Design the moving half of a hand-set height slide for a welding head.

Datum: the M8 lead screw's axis, which runs along z; x points to the fixed slider.

- The slider's face is at x 8. Its 60° dovetail is 16 mm wide there, widens toward x 2.3, and runs from z −41 to 4.
- Its nut, 12 mm across, is centred at z −18 and reaches x −6.5.
- A brass gib fills 3.5 mm, measured along y, beside the +y flank.
- Plates on both ends are the stops: the upper meets the dovetail after 15 mm down, the lower meets the nut after 45 mm up. Their M3 screws are at x −2.5, y ±14.5.
- The head's bracket sits at x −11, with M4 screws at y ±13, z −19 and 3.

The head's moment is 3.4 N m, tipping it away from the slider. Dust and spatter; 300 a year.

The stops settle the length. The top end stands 15 mm over the dovetail, at z 19. The bottom end stands 45 mm under the nut's lower side, at z −69. That makes 88 mm.

The section is 38 × 19 mm. A dovetail groove 6 mm deep takes slider and gib. Behind it a 13 mm channel lets the nut and screw pass, and leaves a 4 mm back.

Fully raised, 28 mm of dovetail is still engaged. The 3.4 N m then presses with about 180 N at each end, if the forces act two thirds of that length apart.

Four M3 screws, 22 mm apart, come through the +y side to set the gib. The wall is thinnest, 4 mm, at the groove's floor, and 7.5 mm at its mouth.

It is milled from aluminium and hard anodised to 25 µm, because the other flank and the lands slide directly on the slider. The threads are masked.

The model, in CadQuery:

```python
"""Slide body."""

from math import radians, tan
import cadquery as cq

PITCH = {3: 0.5, 4: 0.7, 5: 0.8, 6: 1, 8: 1.25, 10: 1.5}
TAP_DRILL = {3: 2.5, 4: 3.3, 5: 4.2, 6: 5, 8: 6.8, 10: 8.5}


def grid(first, second):
    return [(a, b) for a in first for b in second]


SLIDE_X = (-11, 8)
SLIDE_Z = (-69, 19)
SLIDE_WIDTH = 38
SLIDE_LENGTH = SLIDE_Z[1] - SLIDE_Z[0]
DOVETAIL_FLOOR = 2
DOVETAIL_WIDTH = 23
DOVETAIL_ANGLE = 60
SLIDE_GIB, SLIDE_GIB_SEAT, SLIDE_GIB_SCREWS = 3.5, 12.2, [(5, SLIDE_Z[0] + 11 + 22 * k) for k in range(4)]
NUT_D = 12
NUT_ROOM = -7
END_SCREWS, CARRY_SCREWS = [(-2.5, -14.5), (-2.5, 14.5)], grid((-13, 13), (-19, 3))


def tapped(workplane, points, d, depth):
    """Blind metric threads at their major diameter, along the workplane's normal; drilled two pitches deeper."""
    drill = TAP_DRILL[d]
    floor = depth + 2 * PITCH[d]
    bore = (
        cq.Workplane("XZ")
        .polyline([
            (0, 0),
            (d / 2, 0),
            (d / 2, depth),
            (drill / 2, depth),
            (drill / 2, floor),
            (0, floor + 0.3 * drill),
        ])
        .close()
        .revolve(360, (0, 0), (0, 1))
        .val()
    )
    return workplane.pushPoints(points).eachpoint(lambda loc: bore.moved(loc), True)


def dovetail_half(x):
    return DOVETAIL_WIDTH / 2 - (x - DOVETAIL_FLOOR) / tan(radians(DOVETAIL_ANGLE))


def dovetail(span, near, far):
    """A dovetail's corners over a span of x; near and far: what is added to its flanks."""
    return [(x, -dovetail_half(x) - near) for x in span] + [(x, dovetail_half(x) + far) for x in span[::-1]]


body = cq.Workplane("XY", origin=(SLIDE_X[0], 0, SLIDE_Z[0])).box(
    SLIDE_X[1] - SLIDE_X[0], SLIDE_WIDTH, SLIDE_LENGTH, centered=(False, True, False)
)

guide = (
    cq.Workplane("XY", origin=(0, 0, SLIDE_Z[0]))
    .polyline(dovetail((DOVETAIL_FLOOR, SLIDE_X[1]), 0, SLIDE_GIB))
    .close()
    .extrude(SLIDE_LENGTH)
)
nut_room = cq.Workplane("XY", origin=(NUT_ROOM, 0, SLIDE_Z[0])).box(
    DOVETAIL_FLOOR - NUT_ROOM, NUT_D + 1, SLIDE_LENGTH, centered=(False, True, False)
)
gib_screws = (
    cq.Workplane("XZ", origin=(0, SLIDE_WIDTH / 2, 0))
    .pushPoints(SLIDE_GIB_SCREWS)
    .circle(3 / 2)
    .extrude(SLIDE_WIDTH / 2 - SLIDE_GIB_SEAT)
)

top = cq.Workplane(cq.Plane(origin=(0, 0, SLIDE_Z[1]), xDir=(1, 0, 0), normal=(0, 0, -1)))
bottom = cq.Workplane("XY", origin=(0, 0, SLIDE_Z[0]))
back = cq.Workplane("YZ", origin=(SLIDE_X[0], 0, 0))

result = (
    body.cut(guide)
    .cut(nut_room)
    .cut(gib_screws)
    .cut(tapped(top, END_SCREWS, 3, 11))
    .cut(tapped(bottom, END_SCREWS, 3, 11))
    .cut(tapped(back, CARRY_SCREWS, 4, 9.5))
)
```
